Please design the seal between a vacuum body on the robot's gripper and the flat plate screwed under it.

The body's underside measures 172 x 40 mm. A chamber opens in its middle, 154 x 28 mm with 7 mm corner radii. Four M3 screws pass through the joint, 80 mm to each side of the middle lengthways and 12 mm crossways. Both faces are aluminium, one milled and one plain sheet, 2.28 mm thick.

The chamber runs at 0.6 bar below the room's pressure, and the air carries some oil mist from the compressed supply. The plate comes off for cleaning, so the seal must stand being used again. The gripper moves boards of up to 3 kg at 4 g. Each gripper has two such joints; we need 120 a year.

Oil mist and repeated use point to a loose sheet gasket in nitrile rubber; a liquid sealant would have to be scraped off at every cleaning.

The outline follows the body, 172 x 40 mm, and the opening follows the chamber, so no rubber hangs into the air's way. That leaves a sealing land 6 mm wide along the sides and 9 mm at the ends.

The narrowest place is between a screw hole and the chamber's rounded corner. With 3.4 mm holes, 2.5 mm of rubber remain there.

The rubber is 1 mm thick and is squeezed by about 0.15 mm near the screws, which takes up small unevenness in the plate there. Along the sides the screws stand 160 mm apart, and the plate is too thin to squeeze the rubber as much between them: that would take about 7 N/mm and bow the plate by millimetres. There the suction closes the joint. It draws the plate up with 0.06 N/mm² x 4270 mm² = 256 N, from which a 3 kg board, lifted at 4 g, takes 3 x 5 x 9.81 / 2 = 74 N at each joint. The other 182 N press on 2570 mm² of rubber with 0.07 N/mm² on average, a little more than the 0.06 N/mm² that it has to hold.

The gasket is cut flat by laser. At 120 a year a punching tool isn't needed, and the outer corners get a 2 mm radius.

CAD program (FreeCAD, mm):

```python
"""Manifold gasket."""

import FreeCAD as App
import Part
from FreeCAD import Vector

CLEAR = {3: 3.4, 4: 4.5, 5: 5.5, 6: 6.6, 8: 9, 10: 11, 12: 13.5}  # ISO 273 clearance holes
MANIFOLD = (172, 40, 46)
CHAMBER = (154, 28, 12)
FACE_SCREW = (80, 12)
FACE_GASKET = 1


def grid(xs, ys, z=0):
    return [Vector(x, y, z) for x in xs for y in ys]


def both(half):
    return -half, half


def hole(d, places, depth):
    """Plain holes, down from each place."""
    return [Part.makeCylinder(d / 2, depth, place, Vector(0, 0, -1)) for place in places]


def plate(width, height, thick, corner=0):
    """A flat piece whose outer face lies on z = 0."""
    piece = Part.makeBox(width, height, thick, Vector(-width / 2, -height / 2, -thick))
    if corner:
        upright = [e for e in piece.Edges if e.BoundBox.ZLength > thick / 2]
        piece = piece.makeFillet(corner, upright)
    return piece


def face_screws_under(z=0):
    """Those of one manifold."""
    return grid(both(FACE_SCREW[0]), both(FACE_SCREW[1]), z)


def make_manifold_gasket():
    gasket = plate(*MANIFOLD[:2], FACE_GASKET, 2)
    gasket = gasket.cut(opening(CHAMBER, (0, 0), FACE_GASKET, 7))
    return gasket.cut(hole(CLEAR[3], face_screws_under(), FACE_GASKET))


def opening(size, at, depth, corner=2):
    return plate(*size[:2], depth, corner).translated(Vector(*at, 0))


result = make_manifold_gasket()
Part.show(result)
```
